Fingers must be kept out of a belt pulley at the foot of a printer's mast. Coordinates are in mm from a point on the deck: x along the shaft, y rearward, z up.

- The shaft axis is at y 61, z 52.5. Pulley rim and shaft end fill x 12 to 33, and a hub of 20 mm radius goes on to x 41. The belt's back runs at radius 49.
- The belt leaves forward, through a box wall at y 0.
- To the right, a second guard has its roof at z 77.5. Its side wall, at x 36.5 to 38, goes on up to z 103.5 and ends at y 87.5. Its rear wall, from x 41 on, reaches back to y 92.
- The carriage can come down from above. Its lower edge stops at z 131, and steps down further at x 63. Leave 25 mm to both for fingers.
- The guard comes off for belt changes with the mast standing.
- Dusty sites and careless feet. 300 a year.

The carriage sets the outside and the belt sets the inside. With 25 mm kept free, the roof may reach z 106. The belt's back comes up to 101.5, so the sheet has to be thin.

I use 1.5 mm DC01, laser cut, folded and powder coated. The roof's underside is at 104.5, about 3 mm above the belt, and its top is exactly at 106. The left wall's inner face is at x 9, 3 mm from the shaft end. The rear wall is at y 114, 4 mm behind the belt.

The roof ends at x 38 and overlaps the second guard's wall. A narrow return at the rear right corner covers the gap behind that guard. It runs forward to y 89.5, 3 mm to the left of that guard's rear wall. The second guard's side wall ends at y 87.5, so a slot of 2 mm is left above that guard's roof, 5 mm from the turning pulley. A return that ended behind the second guard, at y 93.5, would leave 6 mm there. ISO 13857 asks for 10 mm behind a slot of 4 to 6 mm, but only 2 mm behind one of up to 4 mm. The slit up the rear left corner is about 6 mm from the pulley, so the rear wall starts at x 11, which leaves 3.6 mm. From x 12 the slit would be 4.2 mm wide. The front is left open at y 4, because the box wall covers it.

An 18 mm foot on the left, clear of the belt, has two 5 mm holes for M4 screws into the deck. With those out, the guard lifts off.

CAD program (CadQuery, mm):

```python
"""Lift guard. Stands on the deck over the large pulley."""

import cadquery as cq

Z = cq.Vector(0, 0, 1)
CELL = 30
WHEEL_D = 125
AXLE_Z = WHEEL_D / 2
PILLOW_H = 70
FRAME_Z = AXLE_Z + PILLOW_H
FRAME_TOP = FRAME_Z + CELL
DECK_T = 10
DECK_TOP = FRAME_TOP + DECK_T
LIFT_SHAFT_Z = 225
BLOCK_FOOT = LIFT_SHAFT_Z - DECK_TOP
GUARD_T = 1.5
GUARD_FOOT = 18
GUARD_H = BLOCK_FOOT + 52
GUARD_XS, GUARD_YS = (9, 38, 136), (4, 90.5, 114)  # left wall, roof's right edge, second guard's right end; front edge, second guard's rear wall, this guard's rear wall
GUARD_SCREWS = [(GUARD_XS[0] - 11, y) for y in (30, 90)]


def folded(corners, t):
    """The section of sheet bent square at each corner, inside radius t; the metal lies left of the line."""
    line = [cq.Vector(*corner) for corner in corners]
    left = [Z.cross((b - a).normalized()) * t for a, b in zip(line, line[1:])]
    other = [line[0] + left[0], *(p + a + b for p, a, b in zip(line[1:], left, left[1:])), line[-1] + left[-1]]
    sketch = cq.Sketch().polygon([*line, *other[::-1], line[0]])
    for p, q, a, b in zip(line[1:], other[1:], left, left[1:]):
        outer, inner = (p, q) if a.cross(b).z > 0 else (q, p)
        for corner, radius in ((outer, 2 * t), (inner, t)):
            sketch = sketch.vertices(cq.selectors.NearestToPointSelector(corner.toTuple())).fillet(radius).reset()
    return sketch


t, high, (left, step, _), (front, rear, back) = GUARD_T, GUARD_H, GUARD_XS, GUARD_YS

side = (
    cq.Workplane("XZ", origin=(0, back - 2 * t, 0))
    .placeSketch(folded([(left - GUARD_FOOT, 0), (left, 0), (left, high), (step, high)], t))
    .extrude(back - 2 * t - front)
)
rear_wall = (
    cq.Workplane("YZ", origin=(left + 2, 0, 0))
    .placeSketch(folded([(rear, high), (back, high), (back, 2 * t)], t))
    .extrude(step - 3 * t - (left + 2))  # keeps the slit at the left corner under 4
)
side_return = (
    cq.Workplane("XY", origin=(0, 0, 2 * t))
    .placeSketch(folded([(step - 3 * t, back), (step - t, back), (step - t, rear - 1)], t))
    .extrude(high - 4 * t)  # the return ends 2 behind the second guard's side wall
)
screw_holes = cq.Workplane("XY").pushPoints(GUARD_SCREWS).circle(5 / 2).extrude(t)

result = side.union(rear_wall).union(side_return).cut(screw_holes)
```
